Two joints in a food machine's motor housing need a sealing ring each, so 2,000 a year.

The ring sits in a groove that is open to the outside. Its floor is a cylindrical land of diameter 108.4. Its side faces close to 1.5 apart, where metal stops them. The housing outside is 113 in diameter. The rubber should fill the groove to about that diameter, so that no food lodges there.

During assembly the ring is put on the land first and must stay there by itself while the parts are brought together, in any position. One of the joints is closed by a screwed cover, so its ring slides on the housing's end for the last quarter turn; it is greased with food-grade paste.

The housing can reach about 135 °C and is then hosed cold. It sees high-pressure jets, hot water and alkaline cleaners. The ring touches splashed food, and a lost piece must be easy to see.

Heat to 135 °C and food splash point to food-grade silicone, and blue shows up among food. I compression mould the ring, parted midway between its sealing faces.

The outer band is 1.9 thick and closes to 1.5, a squeeze of 21%. This band is 0.8 wide and lies at the outside, so water is stopped at the surface.

Rubber doesn't compress, it moves. So the section tapers to a heel about 0.8 thick at the land, which leaves room for what the band displaces. The free section is about 3.7 mm² for a groove of 2.3 × 1.5 = 3.45 mm². Cold, the crown therefore bulges by about 0.3 mm, and by more if the room at the heel doesn't fill completely. At 135 °C silicone has grown by about 8% in volume, so the section is about 4.0 mm² and the bulge about 0.6 mm. I prefer that to a recess. The first mouldings should be checked for it, cold and hot.

The free bore is 106.8 on a land of 108.4, a stretch of 1.5%. A silicone moulding of this size varies by about ±0.5 mm. With a free bore of 108.0, a stretch of only 0.4%, some rings would be loose on the land and drop off during assembly. At 106.8 even the largest ring is 1.1 smaller than its land, and grips. The outside is moulded at 111.9, and the stretch brings it out to about 113.5. The stretch also takes about 1.4% off the section, which lowers the bulge by only 0.05 mm.

The part in CadQuery (millimetres):

```python
"""Joint seal. At its free thickness."""

import cadquery as cq

BODY_D = 113
SEAL_FREE = 1.9
SEAL_HEEL = 0.8
SEAL_BAND = 0.8
LAND_D = 108.4
SEAL_NIP = 0.8  # on the radius: how much smaller the free ring is than when stretched onto the land

SEAL_FACE = [
    (LAND_D / 2 - SEAL_NIP + 0.1, SEAL_HEEL / 2),
    (BODY_D / 2 - SEAL_NIP + 0.1 - SEAL_BAND, SEAL_FREE / 2),
    (BODY_D / 2 - SEAL_NIP + 0.1, SEAL_FREE / 2),
]
JOINT_SEAL = [
    (LAND_D / 2 - SEAL_NIP, 0),
    *[(r, -z) for r, z in SEAL_FACE],
    (BODY_D / 2 - SEAL_NIP + 0.25, 0),
    *SEAL_FACE[::-1],
]

seal = cq.Workplane("XZ").polyline(JOINT_SEAL).close().revolve(360, (0, 0, 0), (0, 1, 0))

result = seal
```
